- Soft layer between a hard plastic guard at the knee joint of a worn walking machine and the side of the patient's knee.
- The guard's face is flat and round, 92 mm across. Two recessed screws lie in it, 26 mm either side of the centre, and must be reachable for service.
- The pad turns with the guard and only touches the leg lightly; it carries no working load.
- It comes off for washing between patients and has to go back on without tools.
- Two per machine, 80 a year.

The knee needs something soft over a hard face and two screw recesses, and nothing more, so this is a plain disc cut from foam sheet.

It is 90 mm across on a 92 mm face. The 1 mm left all round keeps its edge from hanging over the guard, where clothing would catch it and peel it off. At 10 mm thick it bridges the screw recesses.

There are no holes for the screws: they would feel hard through the pad and collect dirt. Instead the whole disc holds by hook-and-loop tape and is pulled off, both for washing and to reach the screws. Being round, it fits at any angle and on either leg.

CAD program (CadQuery, mm):

```python
"""Knee pad."""

import cadquery as cq

FOAM = 10
KNEE_GUARD = (46, 10, 7)


def make_knee_pad():
    return cq.Workplane("XY").circle((2 * KNEE_GUARD[0] - 2) / 2).extrude(FOAM)


result = make_knee_pad()
```
